A welded stand, 620 mm high, carries a palletizing robot whose waist drive twists the top to and fro with up to 7,840 N·m. This part stiffens the inside corner where a 101.6 mm square leg meets the underside of an 88.9 mm square rail at a right angle. Both are mild-steel tubes with 6.35 mm walls and 9 mm corner radii, already joined by a 5 mm weld bead that runs through the corner; 150 mm is free along each tube, every corner sees about 800 N·m in either direction, and 800 corners are built a year.

The corner needs a stiff web between two tubes that are already there, so a flat triangle is enough. Mild steel S235 welds to the tubes without special care, and a laser cuts the outline with no tooling.

The legs are 88 mm long and the plate is 9.53 mm thick. If the whole 800 N·m pushes at the middle of one welded edge, 49 mm from the corner, the force is 16 kN. Over a 78 × 9.53 mm edge that is 22 MPa. The weld is thinner: 5 mm fillets on both sides have 7.1 mm of throat together, so they would see 30 MPa, a swing of 59 MPa as the load reverses. Fillets bear a swing of about 36 MPa for two million cycles, so the gusset can't carry the corner alone. It shares the load with the rail's own 5 mm bead: if that runs all round the rail, the two make a weld section of 5.3 million mm⁴, and at the gusset's tip, 104 mm from its middle, 800 N·m gives 16 MPa. That swing of 31 MPa is low enough for two million reversals at full torque, but not for an endless number. At one every ten seconds, two million are used up in about 5,600 hours, so the gusset's legs must grow from 88 to 140 mm, for which both tubes have room. With the same beads the weld section is then 10.5 million mm⁴ and the tip 134 mm from its middle, which gives 10 MPa, a swing of 20 MPa; fillets bear about 21 MPa without end.

The inner corner is cut off by 10 mm, so the plate passes over the 5 mm bead and sits tight on both tubes. The two points end in 6 mm square noses, because a feather edge would burn away under the torch.

The model, in build123d:

```python
"""Top gusset."""

import math
from build123d import *

GUSSET_T = 9.53
GUSSET_W = 88


def outline(*points):
    """A face, drawn anticlockwise. (x, y) is a corner, (x, y, r) a rounded one, (x, y, -c) a chamfered one; (x, y, r, True) wraps round a circle of radius r."""
    spots = [Vector(p[0], p[1]) for p in points]
    wraps = [p[2] if len(p) > 3 else 0 for p in points]
    headings = []
    for k, a in enumerate(spots):
        span = spots[(k + 1) % len(spots)] - a
        headings.append(math.atan2(span.Y, span.X) + math.asin((wraps[k] - wraps[(k + 1) % len(spots)]) / span.length))
    ends, edges = [], []
    for k, p in enumerate(points):
        before, after = (Vector(math.cos(h), math.sin(h)) for h in (headings[k - 1], headings[k]))
        size = p[2] if len(p) > 2 else 0
        if wraps[k]:
            a, b = (spots[k] + Vector(way.Y, -way.X) * size for way in (before, after))
        else:
            back = size * math.tan(math.radians(before.get_angle(after)) / 2) if size > 0 else -size
            a, b = spots[k] - before * back, spots[k] + after * back
        ends.append((a, b, before, size))
    for k, (a, b, before, size) in enumerate(ends):
        if size:
            edges.append(Edge.make_tangent_arc(a, before, b) if size > 0 else Edge.make_line(a, b))
        if (ends[(k + 1) % len(ends)][0] - b).length > 1e-6:
            edges.append(Edge.make_line(b, ends[(k + 1) % len(ends)][0]))
    return Face(Wire(edges))


def plate(face, thickness):
    with BuildPart() as blank:
        extrude(face, thickness, dir=(0, 0, 1))
    return blank.part


width = GUSSET_W
height = GUSSET_W

result = plate(outline((0, 0, -10), (width, 0), (width, 6), (6, height), (0, height)), GUSSET_T)
```
